Two upright posts form the front corners of a field rover's welded frame, and each carries one front wheel arm. Heights are from the floor plate on which the post stands. Frame tubes 40 mm high meet its rear and inner faces at 0 to 40 mm and 410 to 450 mm, and a 3 mm cap closes it flush at 450 mm. A bolting plate, 130 x 110 mm, sits on the front face, centred at 328.5 mm; its bolts stand 100 mm apart across the post, with 24 mm washers behind the plate. A 14 mm harness in 25 mm grommets passes from front to rear at that same height. With its axle's whole load on one wheel, the arm brings in 1.2 kN m fore and aft and 0.8 kN m sideways. The frame works outdoors; 80 posts are needed a year.

The washers leave 76 mm between them, so a 60 mm square tube fits with 8 mm to spare on each side and gives the bolting plate a broad seat. It is S235 tube with a 3 mm wall, sawn square to 447 mm so that the cap ends flush.

The harness hole is 25 mm, drilled through front and rear walls at 328.5 mm. It sits exactly where the arm's moment enters, so that is the section to check. About three quarters of each moment bends the post below the plate. The drilled tube keeps a section modulus of 7.9 cm³ fore and aft, which gives 114 MPa, and 11.7 cm³ sideways, which gives 51 MPa. Together they make 165 MPa at a corner, under the yield of 235 MPa even without the welded plate's help. Mild steel is enough, and one saw cut at each end and one drilling make the piece.

The model, in CadQuery:

```python
"""Front post, lying along x: its foot on the floor plate is x = 0, so x is the height, and y runs from front to rear."""

from math import radians, sin, tan
import cadquery as cq

WHEELBASE = 1760
FRONT_ARM_ANGLE = 57
BELLY_Z, BELLY_T = 307, 3
FLOOR_Z = BELLY_Z + BELLY_T
POST = 60
POST_WALL = 3
POST_CAP_T = 3  # flush with the upper rail and cross tube, it keeps them from bending the front post's walls
POST_Y = (-400, 350)
CAGE_TOP = 760
HARD_POINT_T = 10
ROOT_T = 12
FRONT_ROOT_Y = POST_Y[0] - POST / 2 - HARD_POINT_T - ROOT_T
CABLE_WAY = 25
ARM_Z = 766
ARM_BEND = 210
ARM_SLOPE = 23
FRONT_REACH = (WHEELBASE / 2 + FRONT_ROOT_Y) / sin(radians(FRONT_ARM_ANGLE))  # kingpin to root plate, in plan


def slope(angle):
    return tan(radians(angle))


def arm_height(reach):
    return ARM_Z - (reach - ARM_BEND) * slope(ARM_SLOPE)


def rounded_bar(size, radius, length):
    return cq.Workplane("YZ").rect(size, size).extrude(length).edges("|X").fillet(radius)


def sawn_tube(size, wall, length):
    """A box tube along x from 0, its ends sawn square."""
    bore = rounded_bar(size - 2 * wall, 0.5 * wall, length)
    return rounded_bar(size, 1.5 * wall, length).cut(bore)


POST_L = CAGE_TOP - FLOOR_Z
FRONT_PORT = arm_height(FRONT_REACH) - FLOOR_Z

port = cq.Workplane("XZ").center(FRONT_PORT, 0).circle(CABLE_WAY / 2).extrude(POST, both=True)
post = sawn_tube(POST, POST_WALL, POST_L - POST_CAP_T).cut(port)

result = post
```
